On a pipe crawler's lid, this housing carries the shaft of the camera's lifting arms. A toothed sector on the shaft swings inside it and down through the lid. Datum: lid surface below the shaft; x aft, z up.
- Shaft 12 mm, z 21; bushes 16 × 10 from y ±24 outward; lip seals 19 × 5 outside them; arms start at y ±42.1.
- Lower arm pivots: M5 at (−27, ±41, 9), washers 10 × 1 flush.
- Sector hub radius 10. At full lift its 8 mm wide lug lands at x −27, z 1 to 7, with 16.5 N m.
- Lid openings: within x −27 to 25, y ±25.
- Lid holes: M4 (±19, ±31), dowels 5 mm (0, ±31).
- Sockets, (y, z): front M16 (0, 17), M10 (±19.5, 17); rear M20 (11, 18), M12 (−17, 16).
- Gas valve on top, x 5: M10, thread 6 long.
- Gas at 1 bar, sewage outside; 60 yearly.

Bushes, pivots and sockets all need true positions in one part, so I mill it from solid 6061 and anodise it.

The chamber, 52 × 50 × 32 mm, spans the lid's openings and clears the sector's hub by 1 mm. The side walls are 16 mm thick. That takes a bush and a seal in line on each side, and blind threads for the lower pivots. The end walls are 8 mm, which gives the sockets their thread.

The front wall is also the lift's stop. The lug lands about 17 mm below the shaft, so it pushes with 16.5 / 0.017 = 970 N, or 20 MPa on its 6 × 8 mm face.

The roof is 4 mm thick, with a 2 mm boss that gives the valve its 6 mm of thread. A cord seal in the underside runs outside the screws and dowels. The gas lifts the block with about 440 N on four screws.

The part in CadQuery (millimetres):

```python
"""Deck block."""

import cadquery as cq

PITCH = {1.6: 0.35, 2: 0.4, 3: 0.5, 4: 0.7, 5: 0.8, 6: 1}  # ISO 261 coarse threads
LEAD = 0.4
GROOVE_W = 2.7
GROOVE_DEEP = 1.5
SIDES = (-1, 1)
BODY_Z = 45.5
LID_T = 4
DECK_Z = BODY_Z + LID_T
LIFT_SEAL = (12, 19, 5)
DOWEL_D, DOWEL_L = 5, 10
LOWER_PIVOT, UPPER_PIVOT = cq.Vector(40, 0, 58.5), cq.Vector(67, 0, 70.5)
PIVOT_THREAD_L = 9.5
PIVOT_WASHER_D, PIVOT_WASHER_T = 10, 1  # let in under each pivot screw's shoulder
BLOCK_FRONT, BLOCK_REAR, BLOCK_Y, BLOCK_H, BLOCK_EDGE = -35, 33, 41, 36, 3
SHAFT_H = UPPER_PIVOT.z - DECK_Z
CHAMBER_X, CHAMBER_L, CHAMBER_Y, CHAMBER_H, CHAMBER_R = -1, 52, 25, 32, 6
BLOCK_SCREWS = [(x, s * 31) for x in (-19, 19) for s in SIDES]
BLOCK_DOWELS = [(0, s * 31) for s in SIDES]
BLOCK_SEAL_IN = 4
VALVE_X, VALVE_BOSS_D, VALVE_BOSS_H, VALVE_THREAD = 5, 26, 2, (10, 1)
TETHER_PORT, DATA_PORT = (11, 18, 20, 1.5), (-17, 16, 12, 1.5)  # y, height, thread, pitch
HEAD_PORT, LAMP_PORTS = (0, 17, 16, 1.5), [(s * 19.5, 17, 10, 1) for s in SIDES]
LIFT_BUSH = (12, 16, 10)
LIFT_SEAL_SUNK = 1.5
UP = (0, 0, 1)
DOWN = (0, 0, -1)
FORE = (-1, 0, 0)
AFT = (1, 0, 0)


def oblong(x0, x1, y, r, h):
    return (
        cq.Workplane("XY")
        .center((x0 + x1) / 2, 0)
        .rect(x1 - x0, 2 * y)
        .extrude(h)
        .edges("|Z")
        .fillet(r)
    )


def bore(body, points, out, d, depth, lead=0):
    """Holes that open toward out."""
    into = cq.Vector(out) * -1
    for p in points:
        body = body.cut(cq.Workplane(obj=cq.Solid.makeCylinder(d / 2, depth, cq.Vector(p), into)))
        if lead:
            body = body.cut(cq.Workplane(obj=cq.Solid.makeCone(d / 2 + lead, d / 2, lead, cq.Vector(p), into)))
    return body


def tap(body, points, out, m, screwed):
    """Blind threads for screws that enter so far, with room for the tap."""
    depth = screwed + 1.6 * PITCH[m]
    body = bore(body, points, out, m, depth)
    return bore(body, points, out, m - PITCH[m], depth + 1.6 * PITCH[m])


def block_seal_line(grow=0):
    inset = BLOCK_SEAL_IN - grow
    return oblong(BLOCK_FRONT + inset, BLOCK_REAR - inset, BLOCK_Y - inset, 8 + grow, GROOVE_DEEP)


def pivot_seats(body, points, out):
    body = bore(body, points, out, PIVOT_WASHER_D + 0.2, PIVOT_WASHER_T)
    seats = [cq.Vector(p) - cq.Vector(out) * PIVOT_WASHER_T for p in points]
    return tap(body, seats, out, 5, PIVOT_THREAD_L - PIVOT_WASHER_T)


block = oblong(BLOCK_FRONT, BLOCK_REAR, BLOCK_Y, 4, BLOCK_H).faces(">Z").edges().chamfer(BLOCK_EDGE)
block = block.union(
    cq.Workplane("XY", origin=(VALVE_X, 0, BLOCK_H)).circle(VALVE_BOSS_D / 2).extrude(VALVE_BOSS_H)
)
block = block.cut(
    oblong(CHAMBER_X - CHAMBER_L / 2, CHAMBER_X + CHAMBER_L / 2, CHAMBER_Y, CHAMBER_R, CHAMBER_H)
)
block = block.cut(block_seal_line(GROOVE_W / 2).cut(block_seal_line(-GROOVE_W / 2)))
block = tap(block, [(x, y, 0) for x, y in BLOCK_SCREWS], DOWN, 4, 8)
block = bore(block, [(x, y, 0) for x, y in BLOCK_DOWELS], DOWN, DOWEL_D, DOWEL_L - LID_T + 1, LEAD)
block = bore(block, [(VALVE_X, 0, BLOCK_H + VALVE_BOSS_H)], UP, VALVE_THREAD[0], 7)
for s in SIDES:
    shaft = [(0, s * BLOCK_Y, SHAFT_H)]
    block = bore(block, shaft, (0, s, 0), LIFT_SEAL[1], LIFT_SEAL[2] + LIFT_SEAL_SUNK, LEAD)
    block = bore(block, shaft, (0, s, 0), LIFT_BUSH[1], BLOCK_Y)
    pivot = (LOWER_PIVOT.x - UPPER_PIVOT.x, s * BLOCK_Y, LOWER_PIVOT.z - DECK_Z)
    block = pivot_seats(block, [pivot], (0, s, 0))
for y, z, thread, _ in (HEAD_PORT, *LAMP_PORTS):
    block = bore(block, [(BLOCK_FRONT, y, z)], FORE, thread, 15)
for y, z, thread, _ in (TETHER_PORT, DATA_PORT):
    block = bore(block, [(BLOCK_REAR, y, z)], AFT, thread, 15)

result = block
```
